- Joins a sheet-steel rim to its axle on a powered wheel. 400 a year.
- Datum: the wheel's mid-plane, outboard positive.
- Rim: two 1.5 mm steel dishes with 34.5 mm bores, to be joined airtight. The outer one's back lies at 0 and the inner one's at -6, and they must be held that far apart.
- Axle: 19.98 js7 seat from a shoulder at -9 to +25, then a thread relief, then M16 x 1.5 from +28. A washer and nut, tightened to 60 N m, clamp the hub on the shoulder.
- Key: 6 x 6 x 25 with round ends, centred at +8, standing 2.5 mm out of the axle.
- Torque: 48 N m. Tilting moment from the tyre: 21 N m.
- The tyre must run true. Outdoors.

Both dishes get welded on, so the hub is S355, turned from bar. A 39 mm collar, 6 mm long, holds the webs apart. On each side of it a 34.3 mm pilot centres a dish with 0.2 mm of play.

Welding would pull a finished bore out of true. The 20 H7 bore is therefore machined and the keyway broached once the rim is welded, with the rim itself as the reference. The inboard end is faced to -9 in the same setting, because the nut pulls it against the axle's shoulder and a skewed face would make the tyre wobble.

The hub is 36 mm long, from the axle's shoulder to +27. That is 2 mm past the end of the seat, so the nut clamps the hub and not the axle. Outboard of the rim it slims to 32 mm.

The key sees 48/0.010 = 4.8 kN. Its straight part is 19 mm long and bears on 2.5 mm of the hub, which gives about 100 MPa, well within S355.

S355 rusts outdoors, so the hub is painted together with the rim. The bore, keyway and both end faces are masked, and greased when the wheel goes on.

CAD program (FreeCAD, mm):

```python
"""Hub. z runs outboard; the wheel's mid-plane, the brief's datum, is at z = 61 (wheel_z)."""

import FreeCAD as App
import Part
from FreeCAD import Vector

track = 514
tub_w = 392
dish_bore = 34.5
web_rise = 6
wheel_z = (track - tub_w) / 2
shaft_d = 20
hub_z, hub_end_z, hub_d, hub_ring_z = 52, 88, 32, 66.5
hub_collar_d = 39  # between the dishes
key_b = 6
keyway_to = 12.8


def turned(points):
    """Half section of a round piece, by r and z."""
    corners = [Vector(r, 0, z) for r, z in points]
    return Part.Face(Part.makePolygon(corners + corners[:1]))


def keyway(length, b=key_b, to=keyway_to):
    """A keyway toward +x."""
    return Part.makeBox(to, b, length, Vector(0, -b / 2, 0))


def hub_outline():
    r, collar, pilot, back = hub_d / 2, hub_collar_d / 2, (dish_bore - 0.2) / 2, wheel_z - web_rise
    return [(pilot - 0.5, hub_z), (pilot, hub_z + 0.5), (pilot, back), (collar, back), (collar, wheel_z), (pilot, wheel_z),
            (pilot, hub_ring_z - 1), (r, hub_ring_z), (r, hub_end_z - 0.5), (r - 0.5, hub_end_z)]


r = shaft_d / 2
section = turned([*hub_outline(), (r + 0.5, hub_end_z), (r, hub_end_z - 0.5), (r, hub_z + 0.5), (r + 0.5, hub_z)])
part = section.revolve(Vector(0, 0, 0), Vector(0, 0, 1), 360)
part = part.cut(keyway(hub_end_z))

result = part
Part.show(result)
```
